Power leads enter a motor through a small metal box on its flat top. The joint under that box needs a seal to IP64, at up to about 115 °C.
- Box foot: 24 mm along the motor, 31 mm across, corners R2. Zero is its centre. The front face is machined 0.6 mm back from a casting 24.6 mm long, so the front corners keep only part of their arc.
- Four studs, 4.2 mm across, stand 1 mm below the foot at 18 × 25 mm and rest on the motor.
- The box is open below: 10.5 × 27.6 mm about the centre, joined with 16.8 × 18.6 mm centred 1.9 mm toward the rear. A plug and an earth lug pass there. The lug's ring is 6 mm across, and its centre lies 10.7 mm to the left, looking forward.
- A cable gland, 19.6 mm over its corners, lies against the front face. Its axis is 9 mm above the foot.
- The seal must stay in place on the foot while the box is lowered.
- 20,000 a year.

The studs hold the box 1 mm off the motor. A floor 1.25 mm thick is therefore squeezed by 0.25 / 1.25 = 20%, and the screws cannot crush it.

A flat ring would be only 1.7 mm wide along the rear and sides, and could slip as the box comes down. I turn it into a shoe: a rim 1.5 mm wide at its base, and 1.7 mm along the sides, rises to 3.3 mm and wraps the foot. The rim leans in by 10 degrees outside, which also frees it from the mould. That stepped shape calls for moulding, and silicone takes the heat.

A pocket 31 mm wide, just like the foot, would not grip, and one moulded slightly large would drop off. The pocket is therefore 30.6 mm wide, so that each side presses on the foot by 0.2 mm.

The window follows the box's opening, so the plug passes freely. The lug's ring reaches 10.7 + 3 = 13.7 mm from the centre, only 0.1 mm short of the window's edge, and could catch the rubber. The box's metal wall comes just as close: it starts 1 mm above the motor, and the lug's top is at 1.2 mm, so a lug slightly out of place could hold the box up and spoil the squeeze. I therefore ask the designer of the motor's housing to move the earth screw's hole 0.4 mm toward the middle, to 10.3 mm, which leaves 0.5 mm beside the lug. The window stays as it is. Four 4.2 mm holes fit the studs. At the front the rim is cut away over 16 mm, because the gland reaches down almost to the motor's surface there.

CAD program (build123d, mm):

```python
"""Outlet gasket. A rubber shoe: its floor is squeezed by a fifth, and its rim wraps the box's foot. Phase plug and earth lug stand in its window.

x points to the front, and z = 0 lies on the motor, 1 mm below the box's foot."""

from build123d import *

STOCK = 0.6                     # machined off the box's front face; the pocket keeps the casting's length, and so fits the front corners
BOX_L = 24
BOX_W = 31
BOX_R = 2
BOX_SCREWS = (18, 25)
BOX_WALL = 1.7
BOX_FRONT = 5.5
FOOT_W, FOOT_H = 1.5, 3.3
GRIP = 0.2                      # each side of the pocket presses on the foot by this much, and so holds the shoe on
STUD_D, SHOE_T = 4.2, 1.25      # four studs stand on the housing, and so set the gasket's squeeze
BOX_ROOM, BOX_BAYS = (BOX_L - BOX_WALL - BOX_FRONT, BOX_SCREWS[1] - 6.4), (BOX_SCREWS[0] - 7.5, BOX_W - 2 * BOX_WALL)
POWER_THREAD = 14

with BuildPart() as gasket:
    with BuildSketch():
        with Locations((STOCK / 2, 0)):
            RectangleRounded(BOX_L + STOCK + 2 * FOOT_W, BOX_W + 2 * FOOT_W, BOX_R + FOOT_W)
    extrude(amount=FOOT_H, taper=10)
    with BuildSketch(Plane.XY.offset(SHOE_T)):
        with Locations((STOCK / 2, 0)):
            RectangleRounded(BOX_L + STOCK, BOX_W - 2 * GRIP, BOX_R)
    extrude(amount=FOOT_H, mode=Mode.SUBTRACT)
    with BuildSketch():
        RectangleRounded(*BOX_BAYS, 2.5)
        with Locations(((BOX_WALL - BOX_FRONT) / 2, 0)):
            RectangleRounded(*BOX_ROOM, 1.5)
        with GridLocations(*BOX_SCREWS, 2, 2):
            Circle(STUD_D / 2)
        with Locations((BOX_L / 2, 0)):                 # clears the gland
            Rectangle(5, POWER_THREAD + 2, align=(Align.MIN, Align.CENTER))
    extrude(amount=FOOT_H, mode=Mode.SUBTRACT)

result = gasket.part
```
